When a drone's right wing is pushed onto its joining tubes, a metal tongue and a small draw latch keep it from sliding off, with about 120 N outward at 3 g; this block anchors both inside the wing. With x from the aircraft's centreline and z from the wing's flat underside, the tongue is 16 mm wide and 6.35 mm thick, lies 265 mm ahead of the trailing edge, is centred at z 15 where x is 150, falls outward by 0.8° against the underside to stay level, ends at x 204, and has a round-ended slot 6.5 mm wide right through its thickness from x 175 to 197. The root rib's outer face is at x 168, a foam core begins at x 212, the 1 mm skins form a Clark Y section thickened 1.1 times with a chord of about 310 mm here, and the latch's two 2.2 mm tapping screws enter from above at x 192 and 198; 150 are made a year.

Both holding forces end in this block, so it fills the full height between the skins and is bonded to them and to the rib. Its top follows the aerofoil while its slot stays level with the joining tubes, 0.8° off the wing's underside. Sintered PA12 gives both in one piece without a tool, and it holds tapping screws well.

The block is 42 mm long and 22 mm wide, which leaves about 3 mm of wall on each side of the tongue and just under 2 mm to the foam core.

The slot has 0.15 mm for glue on each side and closes 6 mm before the block's outer end, so the tongue finds its depth by itself. About 36 mm of tongue is bonded in, and its slot takes 134 mm² from the top and as much from the underside: 120 N over 2 × (16 + 6.35) × 36 − 2 × 134 = 1,340 mm² is 0.09 MPa, under 0.1 MPa.

The latch screws get 1.75 mm pilot holes that stop well above the slot.

The part in CadQuery (millimetres):

```python
"""Starboard latch block. It is drawn as its port twin and then mirrored, so the brief's x come out negative."""

import math
import cadquery as cq

SKIN = 1.0
PLY = 3
BOND = 0.15
PILOT = {2.2: 1.75, 2.9: 2.3}
CLARK_Y = ((0, 3.5, 3.5), (1.25, 5.45, 1.93), (2.5, 6.5, 1.47), (5, 7.9, 0.93), (10, 9.6, 0.42), (15, 10.68, 0.15), (20, 11.36, 0.03), (30, 11.7, 0),
           (40, 11.4, 0), (50, 10.52, 0), (60, 9.15, 0), (70, 7.35, 0), (80, 5.22, 0), (90, 2.8, 0), (100, 0, 0))
FLAT_FROM = 30

# The wing is a straight-tapered surface. Its frame has x along the trailing edge and z = 0 on the flat underside.
DIHEDRAL = 0.8
ROOT, TIP = 165, 1450
ROOT_CHORD, TIP_CHORD = 312, 208
THICK = 1.1
INCIDENCE = math.atan(CLARK_Y[0][1] * THICK / 100)  # of the chord against the flat underside, in radians
CHORD_PLANE = cq.Location((0, 0, SKIN / math.cos(INCIDENCE)), (1, 0, 0), -math.degrees(INCIDENCE))  # where the two skins part

LATCH_X = 183
LATCH_Y = -265
LATCH_SCREWS = (9, 15)
LOCK_X, LUG_Z, LUG_SIZE, LUG_PLATE, LATCH_BLOCK_L = 150, 15, (62, 16), 6.35, 42


def chord_at(x):
    return ROOT_CHORD + (TIP_CHORD - ROOT_CHORD) * (x - ROOT) / (TIP - ROOT)


def between(rows, at):
    """The row at that station, on curves that pass through the given rows and never overshoot them."""
    k = min(max(sum(r[0] <= at for r in rows) - 1, 0), len(rows) - 2)

    def rate(i, c):
        return (rows[i + 1][c] - rows[i][c]) / (rows[i + 1][0] - rows[i][0])

    def slope(i, c):
        if i in (0, len(rows) - 1):
            return rate(min(i, len(rows) - 2), c)
        p, q, a, b = rate(i - 1, c), rate(i, c), rows[i][0] - rows[i - 1][0], rows[i + 1][0] - rows[i][0]
        return 3 * (a + b) / ((a + 2 * b) / p + (2 * a + b) / q) if p * q > 0 else 0

    h = rows[k + 1][0] - rows[k][0]
    t = (at - rows[k][0]) / h
    return [at] + [(1 + 2 * t) * (1 - t) ** 2 * rows[k][c] + t * (1 - t) ** 2 * h * slope(k, c) + t * t * (3 - 2 * t) * rows[k + 1][c] + t * t * (t - 1) * h * slope(k + 1, c) for c in range(1, len(rows[0]))]


def foil_point(chord, side, s):
    """On the inside of the upper (1) or lower (-1) skin, from the nose (s = 0) to the trailing edge at the origin (s = 1)."""
    rows = [(math.sqrt(p / 100), (upper if side > 0 else lower) - CLARK_Y[0][1] * (1 - p / 100)) for p, upper, lower in CLARK_Y]
    return cq.Vector(chord * (s * s - 1), chord * THICK * between(rows, s)[1] / 100)


def foil_side(chord, side, grow, last=100):
    """The edges of one side of a section, grown outward, from the nose to the station last."""
    stations = [math.sqrt(p / 100) for p, _, _ in CLARK_Y if p <= (last if side > 0 else FLAT_FROM)]
    ways = [(foil_point(chord, side, s + 1e-4) - foil_point(chord, side, s - 1e-4)).normalized() for s in stations]
    if side < 0:
        ways[-1] = foil_point(chord, side, stations[-1]).normalized() * -1
    points = [foil_point(chord, side, s) + cq.Vector(-w.y, w.x) * (grow * side) for s, w in zip(stations, ways)]
    curve = cq.Edge.makeSpline(points, tangents=[ways[0], ways[-1]], parameters=stations)
    if side > 0:
        return [curve]
    return [curve, cq.Edge.makeLine(points[-1], points[-1] + ways[-1] * (chord * (last - FLAT_FROM) / 100 / ways[-1].x))]


def foil(chord, grow, last=100):
    upper, lower = foil_side(chord, 1, grow, last), foil_side(chord, -1, grow, last)
    return cq.Wire.assembleEdges([*upper, cq.Edge.makeLine(upper[-1].endPoint(), lower[-1].endPoint()), *lower[::-1]])


def foil_body(stations, grow, last=100):
    """A loft through sections of the wing, in the wing's frame."""
    return cq.Solid.makeLoft([
        foil(chord_at(x), grow, last).moved(CHORD_PLANE * cq.Location((x, 0, 0)) * cq.Plane.named("YZ").location)
        for x in stations
    ])


def latch_place():
    """On the wing's upper skin at its root, in the wing's frame, with z along the outward normal."""
    wing = foil_body((ROOT, TIP), SKIN)
    line = cq.Edge.makeLine(cq.Vector(LATCH_X, LATCH_Y, 100), cq.Vector(LATCH_X, LATCH_Y, 0))
    spot = max((v.Center() for v in line.intersect(wing).Vertices()), key=lambda p: p.z)
    normal = cq.Workplane(obj=wing).faces(">Z").val().normalAt(spot)
    return cq.Plane(spot, cq.Vector(1, 0, 0) - normal * normal.x, normal)


def make_port_latch_block():
    start = ROOT + PLY + BOND
    block = (
        cq.Workplane(origin=(start, LATCH_Y, 0))
        .box(LATCH_BLOCK_L, LUG_SIZE[1] + 6, 100, centered=(False, True, True))
        .intersect(cq.Workplane(obj=foil_body((ROOT, start + LATCH_BLOCK_L + 5), -BOND, 90)))
    )
    # in the wing's frame; level, like the joiners
    lug = (
        cq.Workplane()
        .box(2 * (LUG_SIZE[0] - 8 + BOND), LUG_SIZE[1] + 2 * BOND, LUG_PLATE + 2 * BOND)
        .rotate((0, 0, 0), (0, 1, 0), DIHEDRAL)
        .translate((LOCK_X, LATCH_Y, LUG_Z))
    )
    screws = (
        cq.Workplane(latch_place())
        .pushPoints([(x, 0) for x in LATCH_SCREWS])
        .circle(PILOT[2.2] / 2)
        .extrude(15 / 2, both=True)
    )
    return block.cut(lug).cut(screws)


part = make_port_latch_block()

result = part.mirror("YZ")
```
